People collect parcels at a terminal in the side of a locker vehicle. Please design the face plate round its touch screen.

Datum: the screen's centre, x along the vehicle, z up.
- The screen shows 392 x 698 mm, and its glass should end flush with the plate's face. Its frame is 420 x 726 mm and presses a foam ring against the plate's back.
- A code scanner, 21.8 mm in diameter, looks out at x = -251, z = 2.
- Locker doors begin at x = ±353 and need 3 mm of free gap.
- Black bars end above and below, 784 mm apart.
- Two 40 mm steel posts stand behind at x = ±300, with their faces 3.15 mm behind the finished surface.

No fastener may show or offer a grip to vandals. Sun, rain and -20 to 45 °C. 100 a year.

The posts lie 3.15 mm behind the surface, which is a 3 mm sheet and a thin adhesive line. Bonding also leaves the face free of screws. I choose aluminium 5052: it does not rust at the cut edges of the window, and a black powder coat matches the bars.

The plate is 700 x 782 mm. That keeps the 3 mm gap to the doors and about 1 mm to the bars above and below.

The window is 393 x 699 mm with 6 mm corners, so the glass has 0.5 mm all round and comes through flush. The sheet outside the window covers the screen's frame and gives the foam ring a flat face to seal on.

The scanner has a 22 mm hole. Its edge is 43 mm from the window and 30 mm clear of the screen's frame.

Everything is one flat laser-cut outline, with no bends and no tool.

With only the posts behind it, the plate does not keep the rain out. The 1 mm joints to the bars are open for 560 mm between the posts, and the plate's edges have no support there. Bonded at 20 °C, then in the sun with the plate at 70 °C and the frame at 45 °C, the aluminium outgrows the steel by 560 x (23 x 50 - 12 x 25) / 1,000,000 = 0.48 mm, and the narrow strips above and below the window bow off the foam ring. So I ask the frame's designer for a 35 x 35 x 3 mm steel angle welded between the posts behind each joint, from z = ±366 to ±401. One leg lies level with the posts' faces, and the other points into the vehicle from the edge farther from the screen. The angle stands 3 mm clear of the screen's frame. The plate is bonded to it over a height of 25 mm and the bar over 9 mm, which closes the joint and holds the strip flat. The plate must not go on a frame that lacks these angles.

The model, in CadQuery:

```python
"""Centre panel, drawn flat as seen from outside: x to the right, y is the brief's z, and z points out of the vehicle."""

import cadquery as cq

DECK_Z = 800
ROOF_Z = 1692

TUBE = (40, 40, 2)
SIDE = TUBE[0]
SILL_TOP, HEAD_Z = DECK_Z + SIDE, ROOF_Z - SIDE  # the opening in each side
FLAT_T = 3
RAIL_FLAT = 14
PANEL_W = 700
SCREEN, SCREEN_Z, SCANNER_AT, SCANNER_D = (392, 698), 1246, (-251, 1248), 22
SURROUND_PLAY = 1  # the joint to each bar; it stays open until the frame has an angle behind it
SURROUND_H = HEAD_Z - SILL_TOP - 2 * RAIL_FLAT - 2 * SURROUND_PLAY

w, h = SCREEN[0] / 2 + 0.5, SCREEN[1] / 2 + 0.5

window = cq.Workplane("XY").box(2 * w, 2 * h, 2 * FLAT_T).edges("|Z").fillet(6)

result = (
    cq.Workplane("XY")
    .rect(PANEL_W, SURROUND_H)
    .moveTo(SCANNER_AT[0], SCANNER_AT[1] - SCREEN_Z)
    .circle(SCANNER_D / 2)
    .extrude(FLAT_T / 2, both=True)
    .cut(window)
)
```
